Design the diaphragm that turns string vibration into sound in a resonator guitar; 1,500 a year, and players must be able to swap it for any standard 9.5 inch one, so it is 241.3 mm across. Heights are from the flat shelf it lies on, which runs from radius 108 to 121.8. It is held by string pressure alone and must seal there. A wooden disc, 58 mm across with a spigot 39 mm in diameter and 3 mm long, sits centrally with its main underside 25 mm up, and passes on 87 N. A 2.2 mm screw holds that disc from below. Two screw heads, 5.5 mm across and 2.3 mm high, stand on the shelf at radius 112.5 and must never be touched. The lighter it is, the louder the guitar.

Lightness leads, so this is aluminium 3003-H14 spun to 0.25 mm. About 516 cm² of sheet weighs 35 g. The flank rises at 15° to a flat ring 25 mm up. Inside that ring a dish 3 mm deep centres the disc's spigot, with a 2.4 mm hole for the screw.

Near the rim the wall rises into a bellows ring, 7.5 mm high between radii 107 and 116. It lets the cone move as a piston, and its underside passes 4.9 mm over the screw heads. With the cone centred, its outer wall stands about 2 mm beside them. Outside it a flat about 2 mm wide lies on the shelf as the seal.

Such a thin flank needs stiffening that adds no weight. Matched dies emboss 16 spiral ribs between radii 35 and 101, standing 0.7 mm proud at radius 55 and fading out at both ends. The same dies strike the rim flat. I estimate that the cone sinks 0.9 mm under the strings. That has to be measured, as it sets the string height.

The part in CadQuery (millimetres):

```python
"""Cone."""

import math

import cadquery as cq

CONE_D, CONE_WALL, CONE_H = 241.3, 0.25, 25  # the standard 9.5 inch cone; only the strings press it onto the shelf
SPIRALS, SPIRAL_HALF = 16, [(5, -2.5), (0.5, 0, 1.5)]  # embossed ribs stiffen its flank; their section
SPIRAL = [(35, 0, -0.2), (55, 25, 0.7), (101, 65, -0.2)]  # along a rib: radius, angle, height over the flank
DISH_R, DISH_DEPTH, CONE_HOLE = 20, 3, 2.4  # the biscuit's seat
BISCUIT_D = 58
CONE = [(CONE_HOLE / 2, CONE_H - DISH_DEPTH), (DISH_R, CONE_H - DISH_DEPTH, 1), (DISH_R + 4, CONE_H, 1), (BISCUIT_D / 2, CONE_H, 4),
        (104, 5, 2), (107, 7.5, 2), (116, 7.5, 2), (118, CONE_WALL, 0.8), (CONE_D / 2, CONE_WALL)]


def both_sides(half):
    return [*half, *[(-x, *rest) for x, *rest in reversed(half)]]


def outline(workplane, corners):
    """A closed line through the corners, rounded where they have a radius; the first is sharp."""
    points = [cq.Vector(*c[:2]) for c in corners]
    line = workplane.moveTo(points[0].x, points[0].y)
    for i in range(1, len(corners)):
        p = points[i]
        if len(corners[i]) < 3:
            line = line.lineTo(p.x, p.y)
            continue
        radius = corners[i][2]
        back = (points[i - 1] - p).normalized()
        ahead = (points[(i + 1) % len(points)] - p).normalized()
        half_angle = back.getAngle(ahead) / 2
        reach = radius / math.tan(half_angle)
        start, end = p + back * reach, p + ahead * reach
        middle = p + (back + ahead).normalized() * (radius / math.sin(half_angle) - radius)
        line = line.lineTo(start.x, start.y).threePointArc((middle.x, middle.y), (end.x, end.y))
    return line.close()


def strip(corners, thickness):
    """The section of a sheet whose upper face runs through the corners; its ends are level."""
    points = [cq.Vector(*c[:2]) for c in corners]
    lower = [(points[0].x, points[0].y - thickness)]
    for before, p, after, corner in zip(points, points[1:], points[2:], corners[1:]):
        d1, d2 = (p - before).normalized(), (after - p).normalized()
        mitre = thickness / (1 + d1.dot(d2))
        radius = corner[2] + math.copysign(thickness, d1.cross(d2).z)
        lower.append((p.x + (d1.y + d2.y) * mitre, p.y - (d1.x + d2.x) * mitre, radius))
    lower.append((points[-1].x, points[-1].y - thickness))
    return [*corners, *reversed(lower)]


def spun(corners, thickness):
    return outline(cq.Workplane("XZ"), strip(corners, thickness)).revolve(360, (0, 0, 0), (0, 1, 0))


(peak_r, peak_z, _), (foot_r, foot_z, _) = CONE[3:5]
slope = (peak_z - foot_z) / (foot_r - peak_r)
arc = cq.Edge.makeThreePointArc(*[
    cq.Vector(r * math.cos(math.radians(turn)), r * math.sin(math.radians(turn)), peak_z - slope * (r - peak_r) + high)
    for r, turn, high in SPIRAL
])
along = arc.tangentAt(0)
section = cq.Plane(origin=arc.startPoint(), xDir=arc.normal().cross(along), normal=along)
ridge = outline(cq.Workplane(section), both_sides(SPIRAL_HALF)).sweep(arc)

flank = cq.Solid.makeCone(peak_r + CONE_H / slope, peak_r, CONE_H, cq.Vector(0, 0, peak_z - CONE_WALL / 2 - CONE_H))
rib = ridge.cut(cq.Workplane(obj=flank)).val()
groove = ridge.translate((0, 0, -CONE_WALL)).val()

turns = cq.Workplane("XY").polarArray(0, 10, 360, SPIRALS)
cone = (
    spun(CONE, CONE_WALL)
    .union(turns.eachpoint(lambda loc: rib.moved(loc)))
    .cut(turns.eachpoint(lambda loc: groove.moved(loc)))
)

result = cone
```
